This part is the main carrier of a backup power module that sits in a 2.5-inch drive tray. 3,000 a year.

Datum: outer face z = 0, z inward; connector end y = 0; centreline x = 0.

- Outline 69.85 ±0.25 wide, 100.45 long at most.
- M3 threads in both sides at y = 14.0 and 90.6, z = 3.0, for 3 mm of screw entry from outside.
- M2.5 threads for a circuit board at (±30, 3), (−31.75, 78.3) and (31.75, 66.9); the board seats at z = 3.0.
- Two cable plugs and fingers need an opening 50 wide and 6.5 deep at y = 0.
- The cover's side edges stop at z = 8.4. Its 0.6 thick rear wall, centred on y = 96.5, must be located: it has 2.6 wide tabs at x = ±31.8 reaching z = 0, and full-width wings reaching z = 5.4.
- Loads: a 30 N plug push along y through the board; module weight 135 g.
- Indoor air, 0 to 55 °C; earthed through the tray.

A channel folded from 0.6 mm DC01 steel gives the outer face and both sides in one piece, and zinc plating keeps its seats conductive. The sheet is too thin to tap, so it takes stock self-clinching hardware with flush hexagon heads. The holes are drilled after folding, so the bends can't distort them.

The side holes come within 0.88 mm of the outer face, and the bend takes 0.9 mm. Windows 8 mm long cut the bend there and leave a lug round each hole. The holes for the two board fixings near the sides end only 0.15 mm short of the bend, so a relief slit on each side of them keeps the clinch's swell out of the rest of the bend.

The walls are 8 mm deep, 0.4 mm short of the cover. At the rear, 0.8 mm slots take the 0.6 mm tabs. The side walls have 3 mm deep guides with flared mouths that catch the wings first. The cable notch is 52.4 × 7 mm with rounded corners.

The part in CadQuery (millimetres):

```python
"""Base. Outer face on z = 0, walls downward. Clinching sinks the heads into the sheet, and closes the holes on the undercuts."""

import math

import cadquery as cq

WIDTH, LENGTH = 69.85, 100  # SFF-8201 outline; it has the side holes only
SHEET, BEND_R = 0.6, 0.3
FOLD = SHEET + BEND_R
WALL_H = 8  # the base's side walls
NOTCH_W, NOTCH_D, CORNER_R = 52.4, 7, 1
SIDE_Y, SIDE_DROP = (14, 90.6), 3  # SFF-8201 side holes, M3
WINDOW_L, WINDOW_W, WINDOW_H, WINDOW_R = 8, 2, 1.5, 0.5
LUG_R = SIDE_DROP
SLOT_Y, SLOT_L, SLOT_W = 96.5, 4, 0.8
SLOT_X = 32.1
GUIDE_H, GUIDE_FLARE = 3, 0.8  # funnels in the side walls lead the cover's tabs to their slots
SLIT_PITCH, SLIT_IN = 7.5, 1.1
SLIT_W = 0.5
EAR_POSTS = [(-30, 3), (30, 3)]
EDGE_POSTS = [(-31.75, 78.3), (31.75, 66.9)]
POSTS = EAR_POSTS + EDGE_POSTS
HEAD_TURNS = [30, 0, 30, 0]
HEAD_AF = 4.8
HEAD_T = 0.2
CLINCH_HOLE = 4.25
UNDERCUT_D = 3.7
SIDES = (-1, 1)


def guide():
    """A slot with a flared mouth at the origin, running up +y."""
    half, mouth = SLOT_W / 2, SLOT_W / 2 + GUIDE_FLARE
    return cq.Sketch().polygon([
        (-mouth, 0),
        (mouth, 0),
        (half, GUIDE_H / 2),
        (half, GUIDE_H),
        (-half, GUIDE_H),
        (-half, GUIDE_H / 2),
        (-mouth, 0),
    ])


clinched = True

hole_r = (UNDERCUT_D if clinched else CLINCH_HOLE) / 2
head_d = HEAD_AF / math.cos(math.pi / 6)  # over corners
nuts = [
    cq.Plane(origin=(s * WIDTH / 2, y, -SIDE_DROP), xDir=(0, 1, 0), normal=(-s, 0, 0))
    for s in SIDES
    for y in SIDE_Y
]

cavity = (
    cq.Workplane("XY", origin=(0, 0, -WALL_H))
    .box(WIDTH - 2 * SHEET, LENGTH, WALL_H - SHEET, centered=(True, False, False))
    .edges("|Y and >Z")
    .fillet(BEND_R)
)
base = (
    cq.Workplane("XY", origin=(0, 0, -WALL_H))
    .box(WIDTH, LENGTH, WALL_H, centered=(True, False, False))
    .edges("|Y and >Z")
    .fillet(FOLD)
    .cut(cavity)
    .edges("|X and <Z")
    .fillet(CORNER_R)
)
base = base.cut(
    cq.Workplane("YZ", origin=(0, SLOT_Y, -WALL_H)).placeSketch(guide()).extrude(WIDTH, both=True)
)

# cable notch
notch = cq.Workplane("XY").box(NOTCH_W, 2 * NOTCH_D, 2 * SHEET).edges("|Z").fillet(CORNER_R)
mouth_x = NOTCH_W / 2 + CORNER_R
base = (
    base.cut(notch)
    .edges("|Z")
    .edges(cq.selectors.BoxSelector((-mouth_x, -0.1, -SHEET), (mouth_x, 0.1, 0)))
    .fillet(CORNER_R)
)

# windows through the bends
windows = (
    cq.Workplane("XY", origin=(0, 0, -WINDOW_H))
    .pushPoints([(s * WIDTH / 2, y) for s in SIDES for y in SIDE_Y])
    .box(2 * WINDOW_W, WINDOW_L, WINDOW_H, centered=(True, True, False))
    .edges("|Z")
    .fillet(WINDOW_R)
)
for nut in nuts:  # each leaves a lug round its nut; the tip, beyond the hole, follows the bend
    windows = windows.cut(cq.Workplane(nut).circle(LUG_R).extrude(FOLD))
base = base.cut(windows)

for nut in nuts:
    base = base.cut(cq.Workplane(nut).circle(hole_r).extrude(FOLD))
    if clinched:
        base = base.cut(cq.Workplane(nut).polygon(6, head_d).extrude(HEAD_T))

for side, (_, y) in zip(SIDES, EDGE_POSTS):  # relief slits keep the clinch's swell out of the rest of the bend
    base = base.cut(
        cq.Workplane("XY")
        .center(side * WIDTH / 2, y)
        .rarray(SLIT_PITCH, SLIT_PITCH, 1, 2)
        .slot2D(2 * SLIT_IN, SLIT_W)
        .extrude(-SLIT_IN)
    )

# tab slots and clinch holes
base = base.cut(
    cq.Workplane("XY").pushPoints([(s * SLOT_X, SLOT_Y) for s in SIDES]).slot2D(SLOT_L, SLOT_W).extrude(-FOLD)
)
base = base.cut(cq.Workplane("XY").pushPoints(POSTS).circle(hole_r).extrude(-FOLD))
if clinched:
    for (x, y), turn in zip(POSTS, HEAD_TURNS):
        base = base.cut(
            cq.Workplane("XY", origin=(x, y, 0))
            .transformed(rotate=(0, 0, turn))
            .polygon(6, head_d)
            .extrude(-HEAD_T)
        )

result = base
```
